A suction gripper has a vacuum groove milled into an aluminium disc, 16 mm wide on a 124 mm circle, and a flat aluminium lid, 169.8 mm across, closes it at 0.8 bar below atmosphere. Both faces are turned, the disc has a 70 mm centre hole and a 170 mm recess for the lid, and M4 screws pull them together, eight on a 158 mm circle from 10° and four on a 92 mm circle from 55°. Leakage wastes the user's vacuum, oily sheets are handled, and the joint is opened now and then for cleaning; 1,500 a year.

The groove has to be sealed on both its inner and outer side. Two narrow rings would be fiddly to place, so one flat disc covers both lands and the groove between them.

Nitrile rubber resists the oil from the sheets. At 0.5 mm it is thick enough to fill turning marks and thin enough not to squeeze out. The disc is 169 mm across, 0.5 mm clear of the recess all round, with a 70 mm hole to match the centre.

Twelve 4.5 mm holes pass the screws. Between the groove and the nearest hole edge stay 6.75 mm of rubber outside and 5.75 mm inside, so air can't leak in along the screws. The vacuum also pulls the lid down on the gasket.

A steel-rule die cuts it from sheet in one stroke.

The part in FreeCAD (millimetres):

```python
"""Gripper gasket."""

import math
import FreeCAD as App
import Part
from FreeCAD import Vector

CENTRE = (0, 0)
RUBBER_SHEET = 0.5
CLEAR = {3: 3.4, 4: 4.5, 5: 5.5, 6: 6.6, 8: 9, 10: 11, 12: 13.5, 16: 18, 20: 22}


def polar(r, angles, centre=CENTRE):
    return [(centre[0] + r * math.cos(math.radians(a)), centre[1] + r * math.sin(math.radians(a))) for a in angles]


def circle_of(pcd, count, first=0, centre=CENTRE):
    return polar(pcd / 2, [first + 360 * k / count for k in range(count)], centre)


LID_D = 170
LID_SCREWS = circle_of(158, 8, 10) + circle_of(92, 4, 55)
GRIPPER_BORE = 70

outside = Part.makeCylinder(LID_D / 2 - 0.5, RUBBER_SHEET)
openings = [Part.makeCylinder(GRIPPER_BORE / 2, RUBBER_SHEET)]
holes = [(LID_SCREWS, CLEAR[4])]
thickness = RUBBER_SHEET

cutters = list(openings)
for points, d in holes:
    for x, y in points:
        cutters.append(Part.makeCylinder(d / 2, thickness, Vector(x, y, 0)))

seal = outside.cut(cutters)

result = seal
Part.show(result)
```
